Rental feeders get knocked, and this shell protects the drive between its base and its vibrating top. It goes on from above before the vibrating flange is fitted, over a drive with its cable attached, and comes off for service. Heights count from its lower edge, angles anticlockwise from +x.

- Base: 169.6 mm across, with a 171 mm sill that carries the shell.
- Three M5 screws enter the base at 30, 150 and 270 degrees, height 25 mm.
- A vibrating flange, 180 mm across, begins at height 146.5 mm; don't touch it.
- A 6 mm cable leaves at 120 degrees near the bottom.
- A bonding screw near 137 degrees, height 8.5 mm, must stay reachable.
- A rating label on the base, 52 × 16 mm, centred at 76.5 degrees and height 26 mm, must be readable.
- Indoors, oily hands; 200 a year.

A closed tube would have to fit the base closely. A rolled strip with an open seam avoids that. It is 1 mm stainless 304, laser cut flat with all its openings and then rolled to 172 mm outside. No paint can chip off.

At 144.5 mm high it stops 2 mm below the moving flange. The seam lies at 270 degrees. There the outer end is joggled over the inner one, so the lap lies flat. An M5 hole low down and a place for an M6 nut at height 128 mm close it. The outer screw openings are slots with 3 mm of travel, so the shell can be drawn round the base without a close fit.

A 25 mm wide arch, open at the bottom, drops over the cable. A notch beside it, 15 mm high, frees the bonding screw. Their corners are rounded by 2 mm to spare the cable. A window of about 64 × 22 mm shows the label.

The part in OpenSCAD (millimetres):

```openscad
// Wrap. Its lower edge lies on z = 0; the constants ending in _Z count from the table, 5 below that edge.

$fn = 96;
EPS = 0.002;                                        // less than the play between the layers of the lap
ARC_STEP = 1;                                       // degrees per facet of the bent strip

CLEAR_M5 = 5.5;                                     // clearance holes
CLEAR_M6 = 6.6;
WRAP_Z = 5;
CABLE_ANGLE = 120;
WRAP_D = 172;
WRAP_T = 1;
WRAP_H = 144.5;
WRAP_R = WRAP_D / 2 - WRAP_T;
SEAM_ANGLE = 270;
WRAP_SCREW_ANGLES = [270, 30, 150];
WRAP_SCREW_Z = 30;
SEAM_SCREW_Z = 133;
WRAP_SLOT = 3;                                      // it goes on sprung open and is drawn round the base in slots under the heads
WELD_NUT_HOLE = 8;                                  // pilot of the DIN 929 M6 weld nut, in the inner layer
LAP_HALF = 7;                                       // the outer end is joggled over the inner one
LAP_L = 14.7;
JOG_LEAD = 1.2;                                     // the foot of the joggle is rolled
JOG_ROLL = 10;
JOG_OUT = 19;
JOG_RAMP = 1.4;
JOG_R = 1;
JOG_BACK = 28.5;
WRAP_START = SEAM_ANGLE - LAP_HALF / WRAP_R * 180 / PI;
// flat length, inner radius and angle of each bend
WRAP_PATH = [
    [0, WRAP_R, 360 + SEAM_ANGLE - WRAP_START + JOG_OUT - JOG_BACK],
    [JOG_LEAD, JOG_ROLL, -JOG_OUT],
    [JOG_RAMP, JOG_R, JOG_BACK],
    [LAP_L, 0, 0]
];
WINDOW_ANGLES = [55, 98];
WINDOW_Z = [20, 42];
WINDOW_CORNER = 2;
ARCH_W = 25;
ARCH_Z = 37;
NOTCH_ANGLE = 146;
NOTCH_Z = 20;
WRAP_OPENINGS = [[WINDOW_ANGLES, WINDOW_Z], [[CABLE_ANGLE, NOTCH_ANGLE], [0, NOTCH_Z]]];


function polar(r, angle) = r * [cos(angle), sin(angle)];

// A place whose z points away from the centre line, with y up.
module radial(r, angle, z, side = 0) {
    rotate([0, 0, angle]) translate([r, side, z]) rotate([90, 0, 90]) children();
}

// One edge of a bent strip: s is 1 for the left one, -1 for the right one.
function strip_side(at, heading, path, thickness, s, i = 0) =
    i == len(path) ? [] :
    let (
        radius = path[i][1],
        turn = path[i][2],
        to = at + polar(path[i][0], heading),
        side = turn > 0 ? 90 : -90,
        middle = radius + thickness / 2,
        centre = to + polar(middle, heading + side),
        r = middle - s * sign(side) * thickness / 2,
        n = ceil(abs(turn) / ARC_STEP)
    )
    turn == 0
        ? concat([to + s * polar(thickness / 2, heading + 90)],
                 strip_side(to, heading, path, thickness, s, i + 1))
        : concat([for (k = [0:n]) centre + polar(r, heading - side + turn * k / n)],
                 strip_side(centre + polar(middle, heading + turn - side), heading + turn,
                            path, thickness, s, i + 1));

// Section of a bent strip whose middle line leaves start along heading.
module strip_section(start, heading, path, thickness) {
    left = strip_side(start, heading, path, thickness, 1);
    right = strip_side(start, heading, path, thickness, -1);
    polygon(concat(left, [for (i = [len(right) - 1:-1:0]) right[i]]));
}

module slot(centres, d) {
    hull()
        for (x = [-centres / 2, centres / 2])
            translate([x, 0]) circle(d = d);
}

// Opening with radial ends and rounded corners.
module opening(angles, heights) {
    c = WINDOW_CORNER;
    hull()
        for (end = [[angles[0], c], [angles[1], -c]], z = [heights[0] + c, heights[1] - c])
            radial(WRAP_R, end[0], z - WRAP_Z, end[1])
                cylinder(r = c, h = 20, center = true);
}

// Rounds a corner at the origin whose sheet lies towards +x and +y.
module corner_cutter() {
    c = WINDOW_CORNER;
    linear_extrude(height = 8, center = true)
        difference() {
            translate([-EPS, -EPS]) square(c + EPS);
            translate([c, c]) circle(r = c);
        }
}


difference() {
    linear_extrude(height = WRAP_H)
        strip_section(polar(WRAP_R + WRAP_T / 2, WRAP_START), WRAP_START + 90, WRAP_PATH, WRAP_T);

    // window for the rating plate and notch for the bonding screw
    for (o = WRAP_OPENINGS)
        opening(o[0], o[1]);

    // cable arch
    radial(WRAP_R, CABLE_ANGLE, 0)
        linear_extrude(height = 8, center = true)
            rotate(90) slot(2 * (ARCH_Z - WRAP_Z) - ARCH_W, ARCH_W);

    // its corners, and that of the notch, are rounded for the cable's sake
    radial(WRAP_R, CABLE_ANGLE, 0, -ARCH_W / 2) mirror([1, 0, 0]) corner_cutter();
    radial(WRAP_R, CABLE_ANGLE, NOTCH_Z - WRAP_Z, ARCH_W / 2) corner_cutter();
    radial(WRAP_R, NOTCH_ANGLE, 0) corner_cutter();

    // slots of the screws; the inner end of the lap has round holes
    for (s = concat([for (a = WRAP_SCREW_ANGLES) [a, WRAP_SCREW_Z, CLEAR_M5]],
                    [[SEAM_ANGLE, SEAM_SCREW_Z, CLEAR_M6]]))
        radial(s[0] == SEAM_ANGLE ? WRAP_D / 2 : WRAP_R - 1, s[0], s[1] - WRAP_Z)
            linear_extrude(height = 4) slot(WRAP_SLOT, s[2]);
    for (h = [[WRAP_SCREW_Z, CLEAR_M5], [SEAM_SCREW_Z, WELD_NUT_HOLE]])
        radial(WRAP_R, SEAM_ANGLE, h[0] - WRAP_Z)
            cylinder(d = h[1], h = 2 * (WRAP_T + EPS), center = true);
}
```
